Inside a small servo one piece must hold the motor, the angle sensor and the lower ends of all gear shafts. With x from the output axis toward the motor and z up from the top of a sleeve (35.85 × 17.2 mm inside, its motor end a half-round of 8.6 mm radius about the motor's axis), its neighbours are: a 6 × 12 × 3 bearing, underside at z = 0.3, whose outer ring turns in a gear's 14 mm skirt, flush with its underside, and which takes 345 N sideways; below it a sensor 10.6 mm square and 5 thick, face at z = −4.9, with a 5 mm collar, 2.5 mm high, and a 3 mm shaft that rises through the bearing; a flanged bush for a 2 mm pin at x = 10.5, seated at z = −1.9; the motor's face at x = 18.9, z = −4.9, with a 6.4 mm pilot, M1.6 screws at y = ±5 and a 3.84 mm pinion up to z = 0.3; gear 1, 14.16 mm across, lowered along the 2 mm pin to z = −1.5; and gear 2, whose 6.8 mm hollow hub turns above the motor from z = 0.2 to 4.5 on a 1.5 mm pin. A cover 37.3 × 17.8 mm inside fits over it, with 1.68 mm holes at x = 6.5 and 22.5, y = ±7.95. Four 2 mm case screws pass its corners at x = −7.2 and 27.2, y = ±7.4, and a gasket of 0.75 mm cord is stretched round its edge; 200,000 a year.

Shaft distances stay true if one moulding sets them all, so this is a single piece of PBT-GF30: a 1.4 mm plate, 37.2 × 17.7, with a sunken well for gear 1.

The bearing's inner ring stands on a hollow post, 5.98 mm across with a 3.3 mm bore for the sensor's shaft. At 345 N it bends with 345 × 1.5 / 19 = 27 MPa.

A tower encloses the motor pinion and fits inside gear 2's hub with 0.3 mm of air. The 1.5 mm pin stands 2.9 mm deep in its top. A window lets the pinion reach gear 1, and the tower is cut back to 7.15 mm from the 2 mm pin, so gear 1 just passes on its way down. The mould's core shuts off this window, so no slide is needed.

The sensor's rim lies on a 0.7 mm ledge, and eight crush ribs stop it from turning. Four 1.7 mm pegs are 0.02 tight in the cover's holes.

CAD program (CadQuery, mm):

```python
"""Gear deck. The origin lies 10 mm from the output axis toward the motor, and 28 mm below the top of the sleeve, here called the band."""

import cadquery as cq


class Gear:
    def __init__(self, module, teeth, shift, z0, z1):
        self.module, self.teeth, self.shift, self.z0, self.z1 = module, teeth, shift, z0, z1


LENGTH = 40
BAND_Z1 = 28
OUTPUT_X = -10
DRAFT, CORE_DRAFT = 1, 0.6
WALL = 1.3
LEAD_IN = 0.3
ROOM_L = 37.3
ROOM_W = 17.8
SCREW_X = 17.2
SCREW_Y = 7.4
SCREW_HOLE = 2.2
PILOT_D = 1.7
PIN_BOSS_R = 1.9
BUSH_BOSS_R = 3.3
BAND_INSET, BAND_WALL = 0.1, 1.55
SHIFT = 0.4
MOTOR_PINION, WHEEL_1 = Gear(0.3, 10, SHIFT, 25.3, 28.3), Gear(0.3, 46, -SHIFT, 26.5, 27.8)
WHEEL_3 = Gear(0.3, 45, -SHIFT, 34.5, 37)
PINION_3, OUTPUT_WHEEL = Gear(0.5, 10, SHIFT, 30.1, WHEEL_3.z0), Gear(0.5, 32, -SHIFT, 30.3, 34.2)
CENTRE_X = OUTPUT_X + PINION_3.module * (PINION_3.teeth + OUTPUT_WHEEL.teeth) / 2
MOTOR_X = CENTRE_X + WHEEL_1.module * (MOTOR_PINION.teeth + WHEEL_1.teeth) / 2
CENTRE_PIN_D = 2
END_PIN_D = 1.5
END_PLAY = 0.1
HAT_ROOF_Z = 32.5
BUSH_D, BUSH_L, BUSH_FLANGE_D, BUSH_FLANGE_T = 4, 1.9, 5, 0.4  # moulded-in bushes
BUSH_GROOVE_D, BUSH_GROOVE_W = 3.4, 0.9
BEARING_BORE = 6
BEARING_W = 3
POST_PLAY = 0.02
INNER_RING_D = 7.7
RELIEF_H = 0.2
LOWER_BEARING_Z = 28.3
COUPLER_Z = LOWER_BEARING_Z + BEARING_W + RELIEF_H
DECK_Z, DECK_PLAY, WELL_R, WELL_WALL = 29.4, 0.05, 7.4, 1.1
DECK_L, DECK_W = ROOM_L - 2 * DECK_PLAY, ROOM_W - 2 * DECK_PLAY
SINK_R, SINK_WALL = 7.2, 0.9  # recess for the output gear's skirt
TAB_L, TAB_T, TAB_H, TAB_PLAY = 6, 0.9, 1.5, 0.1  # tab that locates it in the band
DOWEL_X, DOWEL_Y, DOWEL_D, DOWEL_H = (-3.5, 12.5), 7.95, 1.7, 2  # four pegs line the top cover up with the deck and carry the gears' reaction
GATE_X, GATE_STUB_D = 17.4, 1.6  # stub under the mould's gate
WELL_Z = WHEEL_1.z0 - BUSH_FLANGE_T
LOWER_BUSH = (CENTRE_X, 0, WELL_Z)
MOUNT_Z = 23.1  # faces of motor and potentiometer
TOWER_R, TOWER_BORE_R, TOWER_ROOF_Z, TOWER_STEP_Z, TOWER_TOP_R = 3.1, 2.15, 28.9, 30.2, 2.1
TOWER_Z, END_PIN_Z = HAT_ROOF_Z - END_PLAY, 29.5
PASS_R = 7.15  # the tower is cut back so far that gear 1 passes it on the way down its pin
POST_BORE, POCKET_WALL, POCKET_DEPTH, POCKET_R = 3.3, 1, 3, 2
POT_PLAY, POT_LEDGE = 0.1, 0.7  # the sensor's whole rim lies on a ledge
CRUSH_R, CRUSH_PITCH, CRUSH_GRIP = 0.5, 7, 0.04  # eight ribs keep it from turning in its pocket
POT_SCREW_X = -2.8
POT_BOSS_R = 2.2
POT_NIP, POT_PILOT_DEPTH = 0.25, 5.4  # the boss ends short, so that the screw's flange clamps the rim against the ledge
MOTOR_PILOT_D = 6.4
MOTOR_PILOT_H = 1.2
MOTOR_SCREW_D = 1.6
MOTOR_SCREW_PITCH = 10
POT_W = 10.6
POT_R = 0.5
POT_H = 5
POT_COLLAR_D = 5
POT_COLLAR_H = 2.5
BAND_L = LENGTH - 2 * BAND_INSET
BORE_L = BAND_L - 2 * BAND_WALL
CORNERS = [(sx, sy) for sx in (-1, 1) for sy in (-1, 1)]
DOWELS = [(x, sy * DOWEL_Y) for x in DOWEL_X for sy in (-1, 1)]
MOTOR_SCREWS = [(MOTOR_X, sy * MOTOR_SCREW_PITCH / 2) for sy in (-1, 1)]


def level(z, x=0):
    return cq.Workplane("XY", origin=(x, 0, z))


def corner_pads(z, height, radius):
    """Squares that fill the corners of the case, rounded about the screws."""
    size = 10
    centres = [(sx * (SCREW_X - radius + size / 2), sy * (SCREW_Y - radius + size / 2)) for sx, sy in CORNERS]
    return level(z).pushPoints(centres).rect(size, size).extrude(height).edges("|Z").fillet(radius)


def rounded_square(size, radius):
    return cq.Sketch().rect(size, size).vertices().fillet(radius).reset()


def blind_hole(x, y, z, d, depth, flare=0.2):
    """A cored hole with a lead-in at its mouth; it runs down if depth is negative."""
    lead = LEAD_IN if depth > 0 else -LEAD_IN
    return (
        cq.Workplane("XZ", origin=(x, y, 0))
        .polyline([(0, z), (d / 2 + flare, z), (d / 2, z + lead), (d / 2, z + depth), (0, z + depth)])
        .close()
        .revolve(360, (0, 0, 0), (0, 1, 0))
    )


def well_outline(z, radius):
    """The sunken part of the deck, round gears 1 and 2."""
    return level(z, (CENTRE_X + MOTOR_X) / 2).slot2D(MOTOR_X - CENTRE_X + 2 * radius, 2 * radius)


def tower_hollow():
    """Room for the motor pinion, with a window toward gear 1."""
    return (
        cq.Sketch()
        .push([(MOTOR_X, 0)])
        .circle(MOTOR_PILOT_D / 2)
        .reset()
        .push([(CENTRE_X, 0)])
        .circle(WELL_R, mode="i")
        .reset()
        .push([(MOTOR_X, 0)])
        .circle(TOWER_BORE_R)
        .reset()
        .clean()
    )


def bush_room():
    """What a bush and the pin that holds it take up in the mould. The flange lies on z = 0, the body below it."""
    land = (BUSH_L - BUSH_GROOVE_W) / 2
    pin_r, groove_r, bush_r, flange_r = CENTRE_PIN_D / 2, BUSH_GROOVE_D / 2, BUSH_D / 2, BUSH_FLANGE_D / 2
    return (
        cq.Workplane("XZ")
        .polyline([
            (0, -BUSH_L - END_PLAY),
            (pin_r, -BUSH_L - END_PLAY),
            (pin_r, -BUSH_L),
            (bush_r, -BUSH_L),
            (bush_r, land - BUSH_L),
            (groove_r, land - BUSH_L),
            (groove_r, -land),
            (bush_r, -land),
            (bush_r, 0),
            (flange_r, 0),
            (flange_r, BUSH_FLANGE_T),
            (0, BUSH_FLANGE_T),
        ])
        .close()
        .revolve(360, (0, 0, 0), (0, 1, 0))
    )


floor_z, sink_z, pocket = WELL_Z - WALL, BAND_Z1 - WALL, POT_W + 2 * POT_PLAY
deck = level(BAND_Z1).rect(DECK_L, DECK_W).extrude(DECK_Z - BAND_Z1)
deck = deck.cut(corner_pads(BAND_Z1, DECK_Z - BAND_Z1, SCREW_HOLE / 2))
deck = deck.union(
    level(DECK_Z).pushPoints(DOWELS).circle(DOWEL_D / 2).extrude(DOWEL_H).faces(">Z").edges().chamfer(LEAD_IN)
)
# The gate's scar lies on this stub, clear of the rim and the gasket
deck = deck.union(level(DECK_Z, GATE_X).circle(GATE_STUB_D / 2).extrude(TOWER_Z - DECK_Z, taper=DRAFT))
# Recess for the output gear's skirt
deck = deck.cut(level(BAND_Z1, OUTPUT_X).circle(SINK_R).extrude(DECK_Z - BAND_Z1))
deck = deck.union(level(BAND_Z1, OUTPUT_X).circle(SINK_R + SINK_WALL).extrude(-WALL))
# This tab and the body of the well reach into the band
deck = deck.union(
    level(BAND_Z1, -(BORE_L - TAB_T) / 2 + TAB_PLAY).rect(TAB_T, TAB_L).extrude(-TAB_H, taper=DRAFT)
)

# Seat of the potentiometer: a square pocket with a ledge and crush ribs, a screw boss and a collar
deck = deck.union(
    level(BAND_Z1, OUTPUT_X)
    .placeSketch(rounded_square(pocket + 2 * POCKET_WALL, POCKET_R))
    .extrude(MOUNT_Z - POCKET_DEPTH - BAND_Z1, taper=CORE_DRAFT)
)
deck = deck.union(
    level(floor_z, POT_SCREW_X).circle(POT_BOSS_R).extrude(MOUNT_Z - POT_H + POT_NIP - floor_z, taper=CORE_DRAFT)
)
deck = deck.cut(
    level(MOUNT_Z, OUTPUT_X)
    .placeSketch(rounded_square(pocket, POT_R + POT_PLAY))
    .extrude(-POT_H, taper=-CORE_DRAFT)
)
deck = deck.cut(
    level(MOUNT_Z, OUTPUT_X)
    .placeSketch(rounded_square(POT_W - 2 * POT_LEDGE, POT_R))
    .extrude(sink_z - MOUNT_Z, taper=CORE_DRAFT)
)
rib_out, rib_side = POT_W / 2 - CRUSH_GRIP + CRUSH_R, CRUSH_PITCH / 2
ribs = [(sx * x, sy * y) for x, y in ((rib_out, rib_side), (rib_side, rib_out)) for sx, sy in CORNERS]
deck = deck.union(
    level(MOUNT_Z, OUTPUT_X).pushPoints(ribs).circle(CRUSH_R).extrude(-POCKET_DEPTH, taper=DRAFT)
)
deck = deck.union(
    level(sink_z, OUTPUT_X).circle(POT_COLLAR_D / 2 + POCKET_WALL).extrude(MOUNT_Z - sink_z, taper=DRAFT)
)

# Body of the well, with pads for the motor's face and the bush
deck = deck.union(well_outline(BAND_Z1, WELL_R + WELL_WALL).extrude(floor_z - BAND_Z1, taper=DRAFT))
deck = deck.union(level(floor_z, MOTOR_X).circle(MOTOR_PILOT_D / 2 + WELL_WALL).extrude(MOUNT_Z - floor_z))
deck = deck.union(
    level(floor_z, MOTOR_X)
    .slot2D(MOTOR_SCREW_PITCH + 2 * PIN_BOSS_R, 2 * PIN_BOSS_R, 90)
    .extrude(MOUNT_Z - floor_z)
)
deck = deck.union(level(floor_z, CENTRE_X).circle(BUSH_BOSS_R).extrude(MOUNT_Z - floor_z))

# Hollow post for the lower bearing
deck = deck.union(level(BAND_Z1, OUTPUT_X).circle(INNER_RING_D / 2).extrude(LOWER_BEARING_Z - BAND_Z1))
deck = deck.union(
    level(BAND_Z1, OUTPUT_X)
    .circle((BEARING_BORE - POST_PLAY) / 2)
    .extrude(LOWER_BEARING_Z + BEARING_W - RELIEF_H - BAND_Z1)
    .faces(">Z")
    .edges()
    .chamfer(LEAD_IN)
)
deck = deck.cut(well_outline(WELL_Z, WELL_R).extrude(DECK_Z - WELL_Z, taper=-CORE_DRAFT))

# Tower over the motor pinion; it carries the end pin
deck = deck.union(level(WELL_Z, MOTOR_X).circle(TOWER_R).extrude(TOWER_STEP_Z - WELL_Z, taper=CORE_DRAFT))
deck = deck.union(level(TOWER_STEP_Z, MOTOR_X).circle(TOWER_TOP_R).extrude(TOWER_Z - TOWER_STEP_Z))
deck = deck.cut(level(WELL_Z, CENTRE_X).circle(PASS_R).extrude(TOWER_Z - WELL_Z))
deck = deck.cut(level(MOUNT_Z).placeSketch(tower_hollow()).extrude(TOWER_ROOF_Z - MOUNT_Z, taper=CORE_DRAFT))
deck = deck.cut(blind_hole(MOTOR_X, 0, MOUNT_Z, MOTOR_PILOT_D + 0.04, MOTOR_PILOT_H + END_PLAY))
deck = deck.cut(blind_hole(MOTOR_X, 0, TOWER_Z, END_PIN_D, END_PIN_Z - TOWER_Z))
deck = deck.cut(bush_room().translate(LOWER_BUSH))
deck = deck.cut(blind_hole(OUTPUT_X, 0, MOUNT_Z, POT_COLLAR_D + 0.1, POT_COLLAR_H + END_PLAY))
deck = deck.cut(blind_hole(POT_SCREW_X, 0, MOUNT_Z - POT_H + POT_NIP, PILOT_D, POT_PILOT_DEPTH))
deck = deck.cut(level(COUPLER_Z, OUTPUT_X).circle(POST_BORE / 2).extrude(MOUNT_Z - COUPLER_Z, taper=-CORE_DRAFT))
deck = deck.cut(level(MOUNT_Z).pushPoints(MOTOR_SCREWS).circle(MOTOR_SCREW_D / 2 + 0.1).extrude(WELL_Z - MOUNT_Z))

result = deck
```
